Please design the magnetic core that carries the windings of a two-phase stepper motor and forms its outer body. Sizes are from the motor's axis.

The rotor inside is 34.86 mm across with 50 teeth, and needs a radial gap of 0.07. Eight coils, alternately phase A and B, must each pull a quarter of a tooth apart from the next. Each has 28 turns of 0.85 mm enamelled wire, laid by a needle 1.5 wide that enters from the bore. Allow 0.25 on slot walls for an insulating coat.

End caps clamp the core over a length of 32. They are 56.4 square, and centre on its bore. Four M3 screws pass through at (25.2, 15.8) and its quarter-turn repeats. Mounting bolts on a 47.14 square need 9 mm circles free along the full length.

It reacts 1.26 Nm, with flux reversing at 250 Hz. Yearly need: 100,000.

Reversing flux would drive eddy currents through solid steel, so the core is a stack of 64 sheets of 0.5 mm M400-50A, stamped and interlocked in the die. The bore is honed to 35 mm afterwards, because stamped edges alone will not hold a 0.07 mm gap.

Eight poles at 45° lie 6.25 rotor teeth apart, which gives the quarter-tooth shift. Each has six teeth at the rotor's 7.2° pitch, parted by round-bottomed gaps 1.35 mm wide and 0.7 mm deep.

The necks are 6.2 mm wide. With one phase on, the yoke takes half of a neck's flux and is 3.2 mm thick, just over half the neck. With both on, every second stretch of yoke lies between poles of opposite sign and takes a neck's whole flux, at 6.2 / 3.2 = 1.9 times the neck's density. It nears saturation, at about 1.6 T, when the necks carry only 0.8 T, so the 1.26 Nm must be measured with both phases on, on a core of laser-cut sheets, before the die is made. Between the necks the slots are 5.7 mm deep, or 5.2 mm inside the coat. Mouths of 2.1 mm let the needle through, still with room once they are coated.

Screw holes of 3.4 mm lie outside the slots with 2.3 mm of steel between, and the corners are hollowed for the mounting bolts.

The part in build123d (millimetres):

```python
"""Stator core. The laminated stack; stock is what is still left in its bore for honing, 0 for the finished core."""

from build123d import *

FRAME = 56.4
STACK_L = 32
LOBE_W, LOBE_R, HOLLOW_R = 38, 2, 4.5  # the corners are hollowed for the mounting bolts
SHEET = 0.5
SEAM_PITCH, SEAM_DEPTH = 4 * SHEET, 0.1  # grooves that only picture the sheets; all are stamped to the full outline
BORE = 35
SCREW_X, SCREW_Y = 25.2, 15.8
SCREW_HOLE_D = 3.4
POLES, POLE_W, POLE_TEETH = 8, 6.2, 6
SHOE_BACK, YOKE_IN = 19.3, 25  # from the axis to the two ends of a pole's neck
STATOR_TOOTH_GAP, STATOR_TOOTH_H = 1.35, 0.7
LANE_W = 2.1  # for the winding needle, 1.5 wide: through each slot's mouth and on between its two coils
TEETH = 50
TOOTH_PITCH = 360 / TEETH
COIL_R = (YOKE_IN + SHOE_BACK) / 2


def screw_places(hand=1):
    """The pinwheel of tie screws, seen from the front (1) or from behind (-1)."""
    x, y = SCREW_X, hand * SCREW_Y
    return [(x, y), (-y, x), (-x, -y), (y, -x)]


def outline():
    """The section that the stack and both caps share."""
    with BuildSketch() as s:
        Rectangle(FRAME, FRAME)
        with GridLocations(FRAME, FRAME, 2, 2):
            RectangleRounded(FRAME - LOBE_W, FRAME - LOBE_W, HOLLOW_R, mode=Mode.SUBTRACT)
        fillet([v for v in s.vertices() if max(abs(v.X), abs(v.Y)) > FRAME / 2 - LOBE_R], LOBE_R)
    return s.sketch


def octagon(apothem):
    with BuildSketch() as s:
        RegularPolygon(apothem, POLES, major_radius=False, rotation=180 / POLES)
    return s.sketch


def lanes():
    """The winding needle's ways from the bore into the slots."""
    with BuildSketch() as s, PolarLocations(SHOE_BACK, POLES, 180 / POLES):
        Rectangle(POLE_W, LANE_W)
    return s.sketch


def slots():
    """The eight winding slots between the poles."""
    with BuildSketch() as s:
        add(octagon(YOKE_IN))
        add(octagon(SHOE_BACK), mode=Mode.SUBTRACT)
        with PolarLocations(COIL_R, POLES):
            Rectangle(POLE_W, POLE_W, mode=Mode.SUBTRACT)
    return s.sketch


stock = 0

gaps = POLE_TEETH - 1
with BuildPart() as seam:
    with BuildSketch():
        Circle(FRAME)
        offset(outline(), -SEAM_DEPTH, mode=Mode.SUBTRACT)
    extrude(amount=SHEET)
with BuildPart() as p:
    extrude(outline(), STACK_L)
    with Locations([(0, 0, k * SEAM_PITCH) for k in range(1, round(STACK_L / SEAM_PITCH))]):
        add(seam.part, mode=Mode.SUBTRACT)
    with BuildSketch():
        Circle(BORE / 2 - stock)
        add(slots())
        add(lanes())
        with PolarLocations(0, POLES, -(gaps - 1) / 2 * TOOTH_PITCH):
            with PolarLocations(BORE / 2, gaps, angular_range=gaps * TOOTH_PITCH):
                SlotOverall(2 * STATOR_TOOTH_H, STATOR_TOOTH_GAP)
        with Locations(screw_places()):
            Circle(SCREW_HOLE_D / 2)
    extrude(amount=STACK_L, mode=Mode.SUBTRACT)

result = p.part
```
